A powered knee brace passes its motor's output into a closed, greased gear train through one small gear, which must turn 2.75 times as fast as the wheel it drives. That wheel has 33 teeth of module 1.25 and a 20° pressure angle, unshifted, on an axis 28.5 mm away. Measured along the shaft from the bottom of the bearing seat, a 10 × 22 × 6 mm ball bearing fills 0 to 6 mm, the wheel's teeth lie from 6.5 to 16.5 mm, and the motor's hexagon socket, 10 mm across flats, runs from 17 to 24.2 mm. Peak torque is 10 Nm in both directions, at up to 180°/s. Five a year.

The ratio gives 12 teeth. At a 20° pressure angle so few would be undercut, so I shift the profile by 0.3 module, which also fits the 28.5 mm centres. The tip diameter becomes 18.25 mm.

Gear, journal and hexagon are one piece, because the root is only 12.6 mm across and leaves no room for a keyed bore. The teeth are 10.6 mm wide, 0.3 mm past the wheel on each side, so small axial errors don't shorten the contact. The hexagon is 9.95 mm across flats and slides into its socket by hand. At 10 Nm it sees about 54 MPa in torsion.

It's turned from 16MnCr5, the hexagon is milled and the teeth are hobbed. Only the teeth are case-hardened. The 10.01 mm journal is ground for a light press in the bearing, against a 12.4 mm collar.

CAD program (FreeCAD, mm):

```python
"""Drive pinion. Its z points toward the motor, and z = 0 lies 23 mm above the bottom of the bearing seat."""

import math
import FreeCAD as App
import Part
from FreeCAD import Vector

TRAIN_MODULE = 1.25
PINION_TEETH = 12
LEAD_IN = 0.3
JOURNAL_PRESS = 0.005
SHIFT = 0.3
BACKLASH = 0.06
PRESSURE_ANGLE = 20
TOOTH_CHAMFER = 0.5
HEX = 10
HEX_PLAY = 0.05
CASE_FLOOR = -23
CASE_LEDGE = -17
TRAIN_AT, TRAIN_WIDTH = -16.5, 10
TRAIN_TOP = TRAIN_AT + TRAIN_WIDTH
PINION_BEARING, PINION_COLLAR, PINION_PROUD, PINION_END = (10, 22, 6), 12.4, 0.3, 0.7  # 6900


def polar(r, angle):
    return r * math.cos(math.radians(angle)), r * math.sin(math.radians(angle))


def chamfered(corners):
    """(diameter, z[, chamfer]) corners of a turned wall, top to bottom, as plain (diameter, z) points."""
    points = []
    for k, (d, z, *edge) in enumerate(corners):
        if not edge:
            points.append((d, z))
            continue
        for other in (corners[k - 1], corners[(k + 1) % len(corners)]):
            run = math.hypot((other[0] - d) / 2, other[1] - z)
            points.append((d + (other[0] - d) * edge[0] / run, z + (other[1] - z) * edge[0] / run))
    return points


def turned(outside, inside=None):
    """The half section of a turned piece, from its outer and inner walls."""
    inside = inside or [(0, outside[0][1]), (0, outside[-1][1])]
    points = [Vector(d / 2, 0, z) for d, z in chamfered(outside + inside[::-1])]
    return Part.Face(Part.makePolygon(points + points[:1]))


def tooth_outline(module, teeth, shift, root, tip, thinned):
    """Involute teeth, the first on +x: edges as lists of two points (a line) or three (an arc)."""
    pitch, angle = module * teeth / 2, math.radians(PRESSURE_ANGLE)
    base = pitch * math.cos(angle)
    involute = lambda r: math.sqrt(max(r * r / base**2 - 1, 0)) - math.acos(min(base / r, 1))
    half = lambda r: math.degrees((module * (math.pi / 2 + 2 * shift * math.tan(angle)) - thinned) / (2 * pitch) + involute(pitch) - involute(r))
    foot, step, edges = max(root, base), 360 / teeth, []
    flank = (foot, (foot + tip) / 2, tip)
    for middle in (k * step for k in range(teeth)):
        rise, fall = [polar(r, middle - half(r)) for r in flank], [polar(r, middle + half(r)) for r in flank[::-1]]
        gap = [polar(root, middle + a) for a in (half(foot), step / 2, step - half(foot))]
        lead = [[polar(root, middle - half(foot)), rise[0]]] * (root < base)
        trail = [[fall[2], gap[0]]] * (root < base)
        edges += [*lead, rise, [rise[2], polar(tip, middle), fall[0]], fall, *trail, gap]
    return edges


def tip_d(module, teeth, shift):
    return module * (teeth + 2 + 2 * shift)


def gear(edges):
    curves = []
    for e in edges:
        points = [Vector(x, y, 0) for x, y in e]
        curve = Part.Arc(*points) if len(points) == 3 else Part.LineSegment(*points)
        curves.append(curve.toShape())
    return Part.Face(Part.Wire(curves))


def tooth_gaps(module, teeth, shift, width):
    """What the hob takes from a blank."""
    tip = tip_d(module, teeth, shift) / 2
    teeth_face = gear(tooth_outline(module, teeth, shift, module * (teeth / 2 - 1.25 + shift), tip + 0.05, BACKLASH))
    return Part.makeCylinder(tip + 1, width).cut(teeth_face.extrude(Vector(0, 0, width)))


PINION_GEAR = (TRAIN_MODULE, PINION_TEETH, SHIFT)


def hexagon(across):
    corner = across / 2 / math.cos(math.radians(30))
    points = [Vector(*polar(corner, 60 * k), 0) for k in range(6)]
    return Part.Face(Part.makePolygon(points + points[:1]))


PINION_AT, PINION_TOP, PINION_JOURNAL = TRAIN_AT - PINION_PROUD, TRAIN_TOP + PINION_PROUD, PINION_BEARING[0] + 2 * JOURNAL_PRESS  # k6
PINION = [(HEX + 1.2, PINION_END, 0.8), (HEX + 1.2, PINION_TOP), (tip_d(*PINION_GEAR), PINION_TOP, TOOTH_CHAMFER), (tip_d(*PINION_GEAR), PINION_AT), (PINION_COLLAR, PINION_AT),
          (PINION_COLLAR, CASE_LEDGE), (PINION_JOURNAL, CASE_LEDGE), (PINION_JOURNAL, CASE_FLOOR + 0.2, LEAD_IN)]

# The blank's seam lies in a tooth gap, so that it splits no tooth
blank = turned(PINION).revolve(Vector(0, 0, 0), Vector(0, 0, 1), 360)
blank = blank.rotated(Vector(0, 0, 0), Vector(0, 0, 1), 180 / PINION_TEETH)

gaps = tooth_gaps(*PINION_GEAR, PINION_TOP - PINION_AT).translated(Vector(0, 0, PINION_AT))

hex_length = PINION_END - PINION_TOP
around_hex = Part.makeCylinder(HEX, hex_length).cut(hexagon(HEX - HEX_PLAY).extrude(Vector(0, 0, hex_length)))
around_hex = around_hex.translated(Vector(0, 0, PINION_TOP))

result = blank.cut(gaps).cut(around_hex).removeSplitter()
Part.show(result)
```
